- Inside a spindle shaft, this part grips the tool holder's pull stud and lets it go when the drawbar moves forward.
- Positions are behind the taper's gauge line, with a tool clamped.
- Stud: 6 mm neck, then a 45° flank from 41.75 mm up to an 8.5 mm knob at 43 mm. It ends at 47 mm.
- Shaft: 13 mm bore from 41.2 to 97.7 mm, where a step down to 8.5 mm must stop the gripper if no holder is in. Ahead of the bore lies a 16 mm recess, 35.5 to 39.7 mm, with 45° flanks.
- Drawbar: 6 mm nose from 50.6 mm, M7 x 0.75 thread from 87.6 to 94.7 mm, 8.1 mm shoulder at 96.2 mm.
- Travel: 4 mm forward to release, 1.5 mm back with no holder.
- Pull 1,300 N, one million changes, greased.
- 1,500 a year.

The stud must be held by shape and freed by 4 mm of travel, so I use four sprung fingers that the shaft itself keeps shut. The part is turned from 42CrMo4, slit crosswise and hardened with the fingers spread by 2°.

- **Claws:** 12.95 mm across, in the 13 mm bore. The 45° hooks turn the 1,300 N pull into as much outward push, about 325 N a finger, and the bore takes it. In the recess the tips spring out about 1.5 mm each, which opens the 6.25 mm hooks past the 8.5 mm knob.
- **Fingers:** the slits are 44 mm long. At half that length, the same opening would bend the fingers four times as hard. They are thinned to 8.2 mm outside, which leaves 16.2 mm² in all: 1,300 / 16.2 = 80 MPa.
- **Slit ends:** round, so that no sharp corner starts a crack.
- **Base:** full diameter again, to guide the gripper and meet the shaft's step. Flats 11 mm apart take a spanner.

CAD program (CadQuery, mm):

```python
"""Gripper, drawn with its fingers shut. z = 0 is its front end, 40.2 mm behind the gauge line, and z runs rearward."""

import cadquery as cq

SLIP = 0.05
BAR_THREAD = (7, 0.75)
TAPER_L = 33
STUD_GRIP = 10
KNOB_D = 8.5
GRIP_BORE = 13
GRIPPER_Z, GRIPPER_L, FINGER_L, GRIPPER_D, KNOB_ROOM, SLIT, SLIT_L = 40.2, 56, 45, GRIP_BORE - SLIP, 10.5, 1.5, 44
GRIPPER_THREAD_AT, GRIPPER_BASE, GRIPPER_FLATS, GRIPPER_FLAT_AT = 46.5, 49, 11, 52
CLAW_L, CLAW_D, FINGER_D, ROOM_D = 3, 10.3, 8.2, KNOB_D + 0.2
HOOK_AT = TAPER_L + STUD_GRIP + (ROOM_D - KNOB_D) / 2 - GRIPPER_Z  # top of the 45 degree hooks


def turned(*rows):
    """Revolves rows of (diameter, z) or (diameter, from, to)."""
    points = [(d / 2, z) for d, *places in rows for z in places]
    profile = [(0, points[0][1]), *points, (0, points[-1][1])]
    return cq.Workplane("XZ").polyline(profile).close().revolve(360, (0, 0, 0), (0, 1, 0))


def core(thread):
    """Tap drill."""
    return round((thread[0] - thread[1]) * 20) / 20


def flats(across, start, end):
    return (
        cq.Workplane("XY", origin=(0, 0, start))
        .pushPoints([(side * across, 0) for side in (1, -1)])
        .rect(across, 2 * across)
        .extrude(end - start)
    )


bore = core(BAR_THREAD)
result = (
    turned((GRIPPER_D - 1, 0), (GRIPPER_D, 0.5, CLAW_L), (CLAW_D, CLAW_L + 1.3, KNOB_ROOM + 1),
           (FINGER_D, KNOB_ROOM + 4, FINGER_L), (GRIPPER_D, GRIPPER_BASE, GRIPPER_L))
    .cut(turned((ROOM_D, 0), (bore, 1.2, HOOK_AT - (ROOM_D - bore) / 2), (ROOM_D, HOOK_AT, KNOB_ROOM),
                (bore, KNOB_ROOM, GRIPPER_THREAD_AT), (BAR_THREAD[0], GRIPPER_THREAD_AT, GRIPPER_L)))
    .cut(flats(GRIPPER_FLATS, GRIPPER_FLAT_AT, GRIPPER_L))
)
for plane in ("XZ", "YZ"):
    result = result.cut(cq.Workplane(plane).slot2D(2 * SLIT_L, SLIT, 90).extrude(GRIPPER_D, both=True))
```
